- One of three wheels that roll between a sun gear and a fixed ring gear in a hand tool's reduction.
- Sun: 9 teeth, module 0.5, 20° pressure angle, profile shift +0.4.
- Ring: 57 internal teeth of the same module, shifted to suit.
- Wheel axis: 8.25 mm from the sun's, on a fixed 4 mm hardened pin.
- Between wheel and pin goes a bought oil-filled bronze bush, 4 x 7 x 8 mm, pressed into the wheel.
- Flat steel faces limit the room along the pin to 8.4 mm.
- Load at stall: 101 N at each of the two meshes, so 202 N on the pin, in either direction.
- Speed on the pin: about 4,900 rpm. Greased.
- 12,000 a year.

Centre distance and sun fix the count: 2 x 8.25/0.5 - 9 = 24 teeth. With +0.4 on the sun, the planet takes -0.4, which keeps the standard centre distance. Its tips lie at 12.6 mm. Neighbouring planets are 14.3 mm apart, so 1.7 mm stays free between them.

The wheel is 7.6 mm wide. The 8 mm bush can then stand 0.2 mm proud at each end and take the end rubbing on bronze, while the steel faces stay apart.

A 7 mm bore takes the bush and leaves 1.7 mm under the tooth roots. Stall puts 202 N on the bush, 6.3 N/mm² over its 4 x 8 mm.

Small teeth that reverse under load need a hard skin and a tough core, so the material is case-hardening steel 16MnCr5. Blanks are turned from bar, hobbed, hardened and ground. The form is a plain disc without a hub, so the hob can run straight through.

The model, in FreeCAD:

```python
"""Planet."""

from math import acos, cos, degrees, pi, radians, sin, tan

import FreeCAD as App
import Part
from FreeCAD import Vector

CLEAR = 0.2
MODULE = 0.5
PLANET = 24
SHIFT = 0.4
BACKLASH = 0.03
PLANET_D = 12.6
BUSH_D = 7
BUSH_L = 8
FACE_W = BUSH_L - 2 * CLEAR  # the bushes stand proud of the planets and take their end thrust


def polar(radius, angle):
    return Vector(radius * cos(radians(angle)), radius * sin(radians(angle)), 0)


def spline(points):
    curve = Part.BSplineCurve()
    curve.interpolate(points)
    return curve.toShape()


def gear(teeth, shift, tip_d):
    """Outline of a 20 degree involute wheel with a tooth on the x axis."""
    pressure = radians(20)
    base = MODULE * teeth / 2 * cos(pressure)
    root = MODULE * (teeth - 2.5 + 2 * shift) / 2
    half = (pi / 2 + 2 * shift * tan(pressure) - BACKLASH / MODULE) / teeth + tan(pressure) - pressure
    radii = [root + (tip_d / 2 - root) * k / 5 for k in range(6)]
    rolls = [acos(min(base / r, 1)) for r in radii]
    flank = [(r, degrees(half - tan(roll) + roll)) for r, roll in zip(radii, rolls)]
    pitch = 360 / teeth
    edges = []
    for at in (k * pitch for k in range(teeth)):
        rise = [polar(r, at - a) for r, a in flank]
        fall = [polar(r, at + a) for r, a in flank[::-1]]
        edges += [
            spline(rise),
            Part.Arc(rise[-1], polar(tip_d / 2, at), fall[0]).toShape(),
            spline(fall),
            Part.Arc(fall[-1], polar(root, at + pitch / 2), polar(root, at + pitch - flank[0][1])).toShape(),
        ]
    return Part.Wire(edges)


planet = Part.Face(gear(PLANET, -SHIFT, PLANET_D)).extrude(Vector(0, 0, FACE_W))
planet = planet.cut(Part.makeCylinder(BUSH_D / 2, FACE_W + 2, Vector(0, 0, -1)))

result = planet
Part.show(result)
```
